A small carriage moves an ellipsometer's objective along the beam to focus it. Its motor and return spring need a fixed support, which also ends the travel.

- Datum: the flat spine directly under the beam, at the plane where the carriage's rear face must stop. The carriage comes from the front.
- The stepper motor stands behind the support, with its axis 24 mm to one side and 12 mm above the spine. It is 20 mm square, with a pilot 15 mm across and 1.5 mm high and four M2 threads on a 16 mm square. Its M4 lead screw runs forward to the carriage.
- A compression spring, 6 mm outside, pushes the carriage forward from 24 mm on the other side, at the same height, with 4.5 to 10 N.
- The motor can push or pull with 30 N.
- The beam runs 48 mm above the spine; keep a 20 mm wide path free round it.
- The cover leaves 77 mm of width.
- 30 a year.

Motor and spring sit 48 mm apart on either side of the beam, so the support is a low wall across the spine with a foot behind it. The wall is 72 mm wide, inside the cover, and 25 mm high, well below the light path.

It is milled from one block of 6061, with the motor's seat and the sole cut square in one set-up so that the lead screw runs parallel to the spine.

The front face is the stop and must be clear. The four M2 heads are therefore sunk in it. On the back, a recess 15 mm across and 2 mm deep centres the motor's pilot. A pocket 3 mm deep keeps the spring in place.

The foot ends 4 mm short of the motor and takes two M4 screws. The motor's 30 N thus acts 14 mm beyond it, and the 6 mm wall sees 30 × 14 / (25 × 6² / 6) = 2.8 MPa.

The part in CadQuery (millimetres):

```python
"""Focus bracket. The brief's datum lies at x = 22, y = 0, z = 0; x runs back toward the motor, z up from the spine."""

import cadquery as cq

LEFT = (-1, 0, 0)
BACK = (0, 1, 0)
SIDES = (-1, 1)
CLEARANCE = {1.6: 1.8, 2: 2.4, 2.5: 2.9, 3: 3.4, 4: 4.5, 5: 5.5, 6: 6.6, 8: 9}
COUNTERBORE = {2: 4.4, 2.5: 5, 3: 6.5, 4: 8, 5: 10, 6: 11, 8: 15}


def corners(x, y):
    return [(i * x, j * y) for i in SIDES for j in SIDES]


FOCUS_RANGE = (-1, 5)
CARRIER_X = (-21, 17)
FOCUS_WALL_X, FOCUS_WALL, FOCUS_WALL_H, FOCUS_WALL_W, FOCUS_FOOT = CARRIER_X[1] + FOCUS_RANGE[1], 6, 25, 72, (20, (-36, 10), 6)
FOCUS_LINE, FOCUS_SPRING_LINE = [cq.Plane((FOCUS_WALL_X, side * 24, 12), BACK, LEFT) for side in (1, -1)]  # from the bracket's face toward the carrier
FOCUS_MOTOR = cq.Plane((FOCUS_WALL_X + FOCUS_WALL, 24, 12), BACK, (1, 0, 0))
FOCUS_PILOT = (15, 1.5)
FOCUS_THREAD = 4
FOCUS_MOTOR_SCREWS = corners(8, 8)
FOCUS_FOOT_SCREWS = [(FOCUS_WALL_X + 13, y) for y in (-27, -10)]
FOCUS_SPRING = (6, 0.6)
FOCUS_SPRING_SEATS = (3, 7)

foot_l, foot_y, foot_t = FOCUS_FOOT

wall = cq.Workplane("XY", origin=(FOCUS_WALL_X, -FOCUS_WALL_W / 2, 0)).box(
    FOCUS_WALL, FOCUS_WALL_W, FOCUS_WALL_H, centered=False
)
foot = cq.Workplane("XY", origin=(FOCUS_WALL_X, foot_y[0], 0)).box(
    foot_l, foot_y[1] - foot_y[0], foot_t, centered=False
)

bracket = (
    wall.union(foot)
    .copyWorkplane(cq.Workplane(FOCUS_MOTOR))
    .pushPoints([(0, 0)])
    .cboreHole(FOCUS_THREAD + 2, FOCUS_PILOT[0], FOCUS_PILOT[1] + 0.5, FOCUS_WALL)
    .copyWorkplane(cq.Workplane(FOCUS_SPRING_LINE))
    .pushPoints([(0, 0)])
    .hole(FOCUS_SPRING[0] + 0.5, FOCUS_SPRING_SEATS[0])
    .copyWorkplane(cq.Workplane(FOCUS_LINE))
    .pushPoints(FOCUS_MOTOR_SCREWS)
    .cboreHole(CLEARANCE[2], COUNTERBORE[2], FOCUS_WALL - 3.5, FOCUS_WALL)
    .copyWorkplane(cq.Workplane("XY", origin=(0, 0, foot_t)))
    .pushPoints(FOCUS_FOOT_SCREWS)
    .hole(CLEARANCE[4], foot_t)
)

result = bracket
```
